- Job: carry one end of the finned condenser core of a refrigerated bath. A plate stands at each end of the core; 4,000 a year.
- Datum: X forward from the fan shroud's front face, Z up from the base floor, Y outward from the plate's fin side.
- Twelve tubes, 9.5 mm outside once expanded, pass through at X 50 and 86. The lowest pair is at Z 29.4, with five more pairs above at 36 mm steps.
- The base and the insulation shelf lie 238.8 mm apart. Each has M4 clearance holes at X 33 and 75, Y 11.
- The shroud has M4 clearance holes at Z 49.4 and 189.4, Y 11.
- Screws can be driven only from outside these three neighbours.
- Load: core, fan and shroud weigh about 3.3 kg, shared by two plates. The shelf brings only light insulation.
- Indoor air at 5 to 30 °C, sometimes damp.

The plate has to hold twelve tubes and tie base, shelf and shroud together, with screws driven from outside all three. I turret-punch it from 1.5 mm galvanised steel and fold it on a brake.

- **Flanges:** three edges fold outward by 18 mm, at the base, shelf and shroud. The fin side stays flat. The front edge is plain.
- **Threads:** six extruded collars are tapped M4. Sheet and collar give 1.5 + 1.2 = 2.7 mm of thread, nearly four turns, so no loose nuts are needed.
- **Tube holes:** twelve holes of 9.5 mm. The tubes are expanded into them, which locks the core to the plate. There is 26.5 mm of sheet between neighbouring holes.
- **One part for both ends:** holes and collars are symmetrical about mid-height, 119.4 mm. Turned over, the same plate fits the other end with its flanges still facing outward.

CAD program (FreeCAD, mm):

```python
"""End plate.

The solid's origin is the middle of the fin side: X 51.5, Y 0, Z 119.4 from the brief's datum, with the axes the same way.
The places in the constants below are measured in the whole bath; pegs() shifts them to this origin.
"""

import FreeCAD as App
import Part
from FreeCAD import Vector

X, Y, Z = Vector(1, 0, 0), Vector(0, 1, 0), Vector(0, 0, 1)
BOTH = (-1, 1)
T, HEAVY = 1.2, 1.5  # sheet gauges
COLLAR_H, FLANGE = 1.2, 18
DECK_Z = 492
FOOT_H = 13
FLOOR_Z = FOOT_H + HEAVY
TANK_H = 200
TANK_T = 1
SPACER_H = 2
LINER_T = 16
FOAM_T = 17
TANK_Z = DECK_Z - T - SPACER_H
LINER_Z = TANK_Z - TANK_H - TANK_T - LINER_T
SHELF_Z = LINER_Z - FOAM_T
TUBE = (9.5, 0.7, 19)
TUBE_PITCH = 36
LEVELS = 6
CORE_X = 173
CORE_Y = 139
CORE_H = SHELF_Z - HEAVY - FLOOR_Z
CORE_Z = FLOOR_Z + CORE_H / 2
LEVEL_Z = [CORE_Z + (k - (LEVELS - 1) / 2) * TUBE_PITCH for k in range(LEVELS)]
ROW_X = (CORE_X - TUBE_PITCH / 2, CORE_X + TUBE_PITCH / 2)
SHROUD_X = 105
END_X = 208
END_PLATE_AT, SHROUD_AT = Vector((SHROUD_X + END_X) / 2, CORE_Y, CORE_Z), Vector(SHROUD_X - T, 0, CORE_Z)
CORE_SCREWS = [(Vector(x, s * (CORE_Y + 11), FOOT_H), Z * -1) for s in BOTH for x in (138, 180)]
SHELF_SCREWS = [(Vector(p.x, p.y, SHELF_Z), Z) for p, _ in CORE_SCREWS]
SHROUD_SCREWS = [(SHROUD_AT + Vector(0, s * (CORE_Y + 11), 70 * k), X * -1) for s in BOTH for k in BOTH]


def pegs(spots, d, start, end):
    return [Part.makeCylinder(d / 2, end - start, p - END_PLATE_AT + way * start, way) for p, way in spots]


def collars(part, spots, t, under=0):
    """Extruded collars, tapped M4, in a sheet that lies so far under the screw heads."""
    start, end = -under - t - COLLAR_H, -under
    part = part.fuse(pegs(spots, 4 + t, start, end)).removeSplitter()
    return part.cut(pegs(spots, 4, start, end))


def flange(a, b, height, t, r):
    """A bend and its leg on the edge a-b of a sheet that lies to the left of it."""
    edge = b - a
    out = edge.cross(Z)
    out.normalize()

    def at(u, v):
        return a + out * u + Z * v

    def bend(radius):
        k = radius * 0.5 ** 0.5
        return Part.Arc(at(0, r + t - radius), at(k, r + t - k), at(radius, r + t)).toShape()

    section = Part.Wire([
        bend(r + t),
        Part.LineSegment(at(r + t, r + t), at(r + t, height)).toShape(),
        Part.LineSegment(at(r + t, height), at(r, height)).toShape(),
        Part.LineSegment(at(r, height), at(r, r + t)).toShape(),
        bend(r),
        Part.LineSegment(at(0, t), at(0, 0)).toShape(),
    ])
    return Part.Face(section).extrude(edge)


def tray(length, width, t, walls):
    """A folded sheet by its outside sizes; walls are the heights at its -y, +x, +y and -x edges."""
    r = t
    y0, x1, y1, x0 = (half - (r + t if h else 0) for half, h in zip((width / 2, length / 2) * 2, walls))
    corners = [Vector(-x0, -y0, 0), Vector(x1, -y0, 0), Vector(x1, y1, 0), Vector(-x0, y1, 0)]
    sheet = Part.Face(Part.makePolygon(corners + corners[:1])).extrude(Z * t)
    flanges = [flange(corners[k], corners[(k + 1) % 4], h, t, r) for k, h in enumerate(walls) if h]
    return sheet.multiFuse(flanges).removeSplitter()


# The tray opens towards +y
p = tray(END_X - SHROUD_X, CORE_H, HEAVY, (FLANGE, 0, FLANGE, FLANGE)).rotated(Vector(0, 0, 0), X, -90)
p = p.cut(pegs([(Vector(x, CORE_Y, z), Y) for x in ROW_X for z in LEVEL_Z], TUBE[0], -3, 3))
p = collars(p, CORE_SCREWS[2:] + SHELF_SCREWS[2:], HEAVY, HEAVY)
p = collars(p, SHROUD_SCREWS[2:], HEAVY, T)

result = p
Part.show(result)
```
